A toy robot's head is turned by this gear, which sits round the neck's 11 mm spindle and must let the head slip at about 0.06 N m when a child holds or forces it. It meshes with a pinion of 10 teeth, module 0.5, profile shift +0.3, on a shaft 17.5 mm from the spindle's axis, and turns at about 31 rpm through 180°. The torque passes to the spindle through a soft O-ring, 10.6 mm bore and 2.65 mm cord. Below the gear is a fixed shelf; 4.6 mm above that shelf is the underside of the spindle's flange, and the pinion's teeth cover the first 3.7 mm of this space. It runs in silicone grease, while the ring stays dry. We need 100,000 a year.

A centre distance of 17.5 mm at module 0.5 makes 70 teeth in all, so this gear has 60. Their profile shift is -0.3, to match the pinion. The slip torque loads the teeth with only 0.06/0.015 = 4 N, so a face 3 mm wide in moulded acetal is plenty, and it runs well on the shelf.

The clutch is a seat inside the gear. It is 15.5 mm across, which leaves 2.25 mm beside the 11 mm spindle for a cord of 2.65, a squeeze of 15%. The seat needs 3 mm of depth, so a hub 18 mm across rises 1 mm above the teeth and still stays clear of the flange. Below the seat, a bore of 11.2 mm keeps the gear centred.

The gate lies in a pocket 3 mm across and 0.6 deep on the underside, because the gear runs only 0.2 mm above the shelf and a gate stub would rub.

The model, in CadQuery:

```python
"""Neck gear. Z = 0 is its underside, 0.2 mm above the shelf, and the hub points up. It drives the neck's spindle through a soft O-ring (NBR, 50 Shore A) that is squeezed by 15%. That slips at about 0.06 N m, before the motor stalls, if the head is held or forced."""

import math
import cadquery as cq

DRAFT = 1.0
PLAY = 0.2  # on the diameter, at moulded pivots
MODULE = 0.5
BACKLASH = 0.12
SHIFT = 0.3
SPINDLE = 11
NECK_GEAR_Z = (284, 287)
NECK_RING_SEAT = (15.5, 1)
NECK_HUB = (18, 4)
NECK_GATE, GATE_POCKET = (0, 11.5), (3, 0.6)  # the gear's gate lies in a pocket, so that its vestige clears the shelves
NECK_WHEEL = 60


def polar(r, angle):
    return r * math.cos(math.radians(angle)), r * math.sin(math.radians(angle))


def post(at, d, z0, z1, draft=DRAFT):
    """A boss or a core pin: d across at its tip z0, and wider toward z1."""
    height = abs(z1 - z0)
    wide = d / 2 + height * math.tan(math.radians(draft))
    way = cq.Vector(0, 0, math.copysign(1, z0 - z1))
    return cq.Workplane(obj=cq.Solid.makeCone(wide, d / 2, height, cq.Vector(*at, z1), way))


def teeth(count, shift):
    """The outline of an involute wheel, with a tooth on +X."""
    pitch, pressure = MODULE * count / 2, math.radians(20)
    base, tip, root = pitch * math.cos(pressure), pitch + MODULE * (1 + shift), pitch - MODULE * (1.25 - shift)

    def involute(r):
        a = math.acos(min(base / r, 1))
        return math.tan(a) - a

    def wide(r):
        half = (MODULE * (math.pi / 2 + 2 * shift * math.tan(pressure)) - BACKLASH / 2) / (2 * pitch)
        return math.degrees(half + involute(pitch) - involute(r))

    radii = (root, (max(root, base) + tip) / 2, tip)
    wheel = cq.Workplane("XY")
    for k in range(count):
        middle = 360 * k / count
        up = [polar(r, middle - wide(r)) for r in radii]
        down = [polar(r, middle + wide(r)) for r in radii[::-1]]
        wheel = wheel.lineTo(*up[0]) if k else wheel.moveTo(*up[0])
        wheel = wheel.threePointArc(up[1], up[2]).lineTo(*down[0]).threePointArc(down[1], down[2])
    return wheel.close()


gear = teeth(NECK_WHEEL, -SHIFT).extrude(NECK_GEAR_Z[1] - NECK_GEAR_Z[0])
hub = post((0, 0), NECK_HUB[0], NECK_HUB[1], 1)
bore = cq.Workplane("XY", origin=(0, 0, -1)).circle((SPINDLE + PLAY) / 2).extrude(NECK_HUB[1] + 2)

# the O-ring's seat, with a lead-in at its mouth
seat_r, seat_z, mouth, lead = NECK_RING_SEAT[0] / 2, NECK_RING_SEAT[1], NECK_HUB[1] + 0.01, 0.3
seat = (
    cq.Workplane("XZ")
    .polyline([(0, seat_z), (seat_r, seat_z), (seat_r, mouth - lead), (seat_r + lead, mouth), (0, mouth)])
    .close()
    .revolve(360, (0, 0), (0, 1))
)
pocket = post(NECK_GATE, GATE_POCKET[0], GATE_POCKET[1], -0.1, 20)

result = gear.union(hub).cut(bore).cut(seat).cut(pocket)
```
